Design the first gear of a robot's swing drive, carried on the motor's shaft. Heights are measured down from the motor's face. The shaft is 35 mm across and 70 long, with a key 10 wide, 3 proud and 45 long from 9 to 54, and an M10 thread 28 deep in its end. A lip seal for a 50 mm journal runs at 78 to 86, and a 6010 bearing (50 bore) sits at 92 to 108. The mating gear has 75 teeth of module 3 and 20°, lies at 157 to 192, and its axis is 148.5 away. Peak torque is 110 N m, speed up to 3,400 rpm, both ways, in grease. Quantity: 600 a year. No gear grinding is available.

The centre distance leaves 148.5 × 2 / 3 - 75 = 24 teeth. At 110 N m the tooth force is 110 / 0.036 = 3.1 kN, about 86 MPa at the tooth root over 35 mm of width, which case-hardened 16MnCr5 carries easily. The teeth are 39 long, 2 over the mating gear at each end.

The blank is turned, hobbed, keyed and hardened. Its flanks stay as hobbed, so each tooth is cut 0.15 thinner to leave room for quench distortion. The journal and the 35 mm socket are ground. The journal is drawn at 50.008 mm and ground to k5, 50.002 to 50.013 mm. At 50.02 mm it would be 0.007 over k5, and so tight a seat can take up all the play of a normal 6010.

The socket ends 70 below the motor's face, above seal and bearing. Below it only an M10 screw passes through, its head sunk in an 18 mm bore from the toothed end. The wall outside the keyway is about 3.6 mm thick.

The keyway ends at 58, 12 short of the socket's floor. In solid metal the slotting tool would have no room to run out there, so the socket has a turned groove 44 mm across from 58 to 64, 0.6 deeper than the keyway's corners. The wall outside the groove is the thinnest place, 3 mm, and 110 N m puts a shear stress of only 11 MPa on it.

CAD program (build123d, mm):

```python
"""Swing pinion. Z points up toward the motor, whose face lies at z = 577; the brief's heights are measured down from there."""

import math
from typing import NamedTuple
from build123d import *

LEAD = 0.8
CLEARANCE = {3: 3.4, 4: 4.5, 5: 5.5, 6: 6.6, 8: 9, 10: 11, 12: 13.5, 16: 17.5, 20: 22}
PZ = (0, 0, 1)


def polar(r, angle, x=0, y=0):
    return x + r * math.cos(math.radians(angle)), y + r * math.sin(math.radians(angle))


def belt(circles, grow=0.0, z=0.0):
    """Lines and arcs laid anticlockwise round circles (x, y, r); a negative r is a hollow corner."""
    circles = [(Vector(x, y, z), r + grow) for x, y, r in circles]
    if len(circles) == 1:
        return Wire([Edge.make_circle(circles[0][1], Plane(circles[0][0]))])
    pairs = list(zip(circles, circles[1:] + circles[:1]))
    ways = [math.atan2((b - a).Y, (b - a).X) + math.asin((ra - rb) / (b - a).length) for (a, ra), (b, rb) in pairs]
    touch = lambda centre, r, way: centre + Vector(math.sin(way), -math.cos(way)) * r
    edges = []
    for k, ((a, ra), (b, rb)) in enumerate(pairs):
        turn = (ways[k] - ways[k - 1]) % math.tau - (math.tau if ra < 0 else 0)
        edges.append(Edge.make_three_point_arc(*(touch(a, ra, ways[k - 1] + turn * f) for f in (0, 0.5, 1))))
        edges.append(Edge.make_line(touch(a, ra, ways[k]), touch(b, rb, ways[k])))
    return Wire(edges)


def block(x0, x1, y0, y1, z0, z1):
    return Solid.make_box(x1 - x0, y1 - y0, z1 - z0, Plane((x0, y0, z0)))


def chamfered(points):
    """A turned profile (r, z); a third size chamfers that corner."""
    out = []
    for before, here, after in zip(points[-1:] + points[:-1], points, points[1:] + points[:1]):
        if len(here) == 2:
            out.append(here)
            continue
        for r, z, *_ in (before, after):
            share = here[2] / math.hypot(r - here[0], z - here[1])
            out.append((here[0] + (r - here[0]) * share, here[1] + (z - here[1]) * share))
    return out


def half_section(points):
    """The sketch that is revolved about Z."""
    return Face(Wire.make_polygon([(r, 0, z) for r, z in chamfered(points)]))


def turned(points, x=0, y=0, z=0):
    return Pos(x, y, z) * Solid.revolve(half_section(points), 360, Axis.Z)


def tube(bore, outside, low, high):
    return [(bore / 2, low), (outside / 2, low), (outside / 2, high), (bore / 2, high)]


def machine(*features):
    """Cuts seats, pads and holes from the part that is being built."""
    for group in features:
        add([feature.cutter() for feature in group], mode=Mode.SUBTRACT)


class Motor(NamedTuple):
    square: float
    pcd: float
    screw: int
    pilot: float
    flange: float
    stator: float  # where stator, brake and cap end
    brake: float
    long: float
    rotor: float
    shaft: float
    shaft_long: float
    key: tuple  # DIN 6885: wide, proud of the shaft, long
    end_screw: int
    power: int  # thread of the power socket


ARM_MOTOR = Motor(180, 200, 12, 114.3, 20, 170, 212, 250, 110, 35, 70, (10, 3, 45), 10, 40)
SPIGOT_LONG = 6
SWING_SLEEVE = 385
MODULE = 3
PINION_TEETH = 24
BACKLASH = 0.15
FLOOR_SEAT = 475
PEDESTAL_HIGH = 102
PINION_BEARING = (50, 80, 16)
K5 = 0.008  # what a bearing's seat is larger than its bore: the middle of k5, 0.002 to 0.013
GEAR_LOW = SWING_SLEEVE
GEAR_TOP = SWING_SLEEVE + 35
PINION_FOOT = FLOOR_SEAT - SPIGOT_LONG  # the shoulder under its bearing
SWING_MOTOR_Z = FLOOR_SEAT + PEDESTAL_HIGH
SOCKET_FLOOR, PINION_TOP = SWING_MOTOR_Z - ARM_MOTOR.shaft_long, SWING_MOTOR_Z - 7
PINION_SCREW_SEAT = SOCKET_FLOOR - 37


def tip_r(teeth):
    return MODULE * (teeth + 2) / 2


PINION = [(CLEARANCE[10] / 2, PINION_SCREW_SEAT), (9, PINION_SCREW_SEAT), (9, GEAR_LOW - 2), (tip_r(PINION_TEETH), GEAR_LOW - 2, 1), (tip_r(PINION_TEETH), GEAR_TOP + 2, 1), (29, GEAR_TOP + 2), (29, PINION_FOOT, 0.5),
          ((PINION_BEARING[0] + K5) / 2, PINION_FOOT), ((PINION_BEARING[0] + K5) / 2, PINION_TOP, 1.5), (ARM_MOTOR.shaft / 2, PINION_TOP, LEAD), (ARM_MOTOR.shaft / 2, SOCKET_FLOOR), (CLEARANCE[10] / 2, SOCKET_FLOOR)]
KEYWAY_TO, KEYWAY_LOW = ARM_MOTOR.shaft / 2 + ARM_MOTOR.key[1] + 0.3, SOCKET_FLOOR + 12
RELIEF_D, RELIEF_LONG = 44, 6  # the turned groove below the keyway, in which the slotting tool runs out


def gear_outline(teeth, z):
    """Involute teeth of 20 degrees, the first on the X axis."""
    pitch_r, angle = MODULE * teeth / 2, math.radians(20)
    base_r, root_r = pitch_r * math.cos(angle), pitch_r - 1.25 * MODULE
    involute = lambda a: math.tan(a) - a
    half = lambda r: math.degrees((math.pi * MODULE / 2 - BACKLASH) / (2 * pitch_r) + involute(angle) - involute(math.acos(min(base_r / r, 1))))
    radii, edges = (root_r, pitch_r - MODULE / 2, tip_r(teeth)), []
    flank = [radii[0] + (radii[2] - radii[0]) * k / 5 for k in range(6)]
    for k in range(teeth):
        at, step = 360 * k / teeth, 360 / teeth
        point = lambda r, a: Vector(*polar(r, at + a), z)
        edges += [Edge.make_spline([point(r, -half(r)) for r in flank]), Edge.make_three_point_arc(*(point(flank[-1], s * half(flank[-1])) for s in (-1, 0, 1))),
                  Edge.make_spline([point(r, half(r)) for r in flank[::-1]]), Edge.make_line(point(root_r, half(root_r)), point(root_r, step - half(root_r)))]
    return Face(Wire(edges))


def toothed(profile, teeth, low, top, holes=()):
    with BuildPart() as gear:
        revolve(half_section([p[:2] if p[0] == tip_r(teeth) else p for p in profile]), Axis.Z)
        add(turned(tube(2 * tip_r(teeth) - 5 * MODULE, 2 * tip_r(teeth) + 2, low, top)), mode=Mode.SUBTRACT)
        extrude(gear_outline(teeth, low) - Face(belt([(0, 0, tip_r(teeth) - 3 * MODULE)], 0, low)), top - low, PZ)
        machine(*holes)
    return gear.part


with BuildPart() as pinion:
    add(toothed(PINION, PINION_TEETH, GEAR_LOW - 2, GEAR_TOP + 2))
    add(turned(tube(0, RELIEF_D, KEYWAY_LOW - RELIEF_LONG, KEYWAY_LOW)), mode=Mode.SUBTRACT)
    add(block(0, KEYWAY_TO, -ARM_MOTOR.key[0] / 2, ARM_MOTOR.key[0] / 2, KEYWAY_LOW - 1, PINION_TOP + 1), mode=Mode.SUBTRACT)  # it opens into the groove

result = pinion.part
```
